Design the first intermediate gear in the wheel drive of a floor robot. It takes the motor's speed down and passes it on.

Axial positions run from the outer thrust face, in mm:
- Motor pinion: brass, 12 teeth, module 0.5, profile shift +0.3, 10.5 from this gear's axis, from −0.3 to 4.7. Reduction 2.5.
- Next wheel: 33 teeth, module 0.6, shift −0.3, 13.8 from this axis, from 5.2 to 9.2. Reduction 33:13.
- Opposite thrust face at 9.4.
- Turns on a fixed 2 mm steel pin.

It runs at about 2,200 rpm, greased, and carries 6.5 mN·m, or 16 mN·m when the wheel stalls. Low noise matters. Two per robot, 100,000 a year.

Reductions and centre distances call for a 30-tooth wheel of module 0.5 and a 13-tooth pinion of module 0.6. I mould both in one piece, so no joint has to carry torque.

This is the fast mesh against brass, so I take PA6, which is tough and damps noise. At stall the pinion's teeth see 16 / 3.9 = 4.1 N. Over 4 mm of contact, with a form factor of 0.3, that is about 6 MPa, which is low for nylon.

Thirteen teeth would be undercut, so the pinion is shifted out by 0.3 and the wheel in by 0.3, to match their partners. Each tooth is thinned by 0.06 mm for backlash.

The wheel is 4 mm wide and the pinion 5, together 9 mm, which leaves 0.4 mm of end play. The 2.15 mm bore runs freely on the pin and has chamfered mouths. A ring groove, 1.3 mm deep, lightens the wheel on the face away from the pinion.

CAD program (CadQuery, mm):

```python
"""First cluster: z = 0 is the wheel's outer face, 0.2 mm in from the outer thrust face when the end play is shared equally."""

import math
import cadquery as cq


def polar(radius, angle, about=(0, 0)):
    return (about[0] + radius * math.cos(math.radians(angle)), about[1] + radius * math.sin(math.radians(angle)))


LEAD_IN = 0.3  # the chamfer of bores, seats and pins
STAGES = [(0.5, 12, 30), (0.6, 13, 33), (0.6, 13, 44), (0.8, 13, 42)]  # module, pinion, wheel: 69 to 1
SHIFT, BACKLASH = 0.3, 0.06  # pinions are shifted out and wheels in; each tooth is thinned
GEAR_W = 4
CLUSTER_L = 9
GEAR_PIN = (2, 14)


def spin(*corners):
    """Revolves a section (radius, height) about z."""
    return cq.Workplane("XZ").polyline(corners).close().revolve(360, (0, 0, 0), (0, 1, 0))


def teeth(module, count, shift):
    """A spur gear's outline, 20 degree involute, with a tooth on +x."""
    pitch, pressure = module * count / 2, math.radians(20)
    base, tip, root = pitch * math.cos(pressure), pitch + module * (1 + shift), pitch - module * (1.25 - shift)
    involute = lambda a: math.tan(a) - a
    thick = module * (math.pi / 2 + 2 * shift * math.tan(pressure)) - BACKLASH
    half = lambda r: math.degrees(thick / (2 * pitch) + involute(pressure) - involute(math.acos(min(base / r, 1))))
    at = lambda r, side, turn: polar(r, turn + side * half(r))
    middle = (base + tip) / 2
    plan = cq.Workplane("XY").moveTo(*at(root, -1, 0))
    for k in range(count):
        turn = 360 * k / count
        plan = (
            plan.lineTo(*at(base, -1, turn))
            .threePointArc(at(middle, -1, turn), at(tip, -1, turn))
            .lineTo(*at(tip, 1, turn))
            .threePointArc(at(middle, 1, turn), at(base, 1, turn))
            .lineTo(*at(root, 1, turn))
        )
        if k < count - 1:
            plan = plan.lineTo(*at(root, -1, turn + 360 / count))
    return plan.close()


def make_cluster(driven, driving, width=GEAR_W, length=CLUSTER_L):
    """The wheel of one stage and the pinion of the next, in one moulding."""
    wheel = teeth(driven[0], driven[2], -SHIFT).extrude(width)
    pinion = teeth(*driving[:2], SHIFT).extrude(length - width).translate((0, 0, width))
    rim = driven[0] * (driven[2] / 2 - 1.6) - 1.5
    recess = spin((3, 0), (3.2, width / 3), (rim - 0.2, width / 3), (rim, 0))
    r = (GEAR_PIN[0] + 0.15) / 2
    bore = spin(
        (0, 0),
        (r + LEAD_IN, 0),
        (r, LEAD_IN),
        (r, length - LEAD_IN),
        (r + LEAD_IN, length),
        (0, length),
    )
    return wheel.union(pinion).cut(recess).cut(bore)


result = make_cluster(*STAGES[0:2])
```
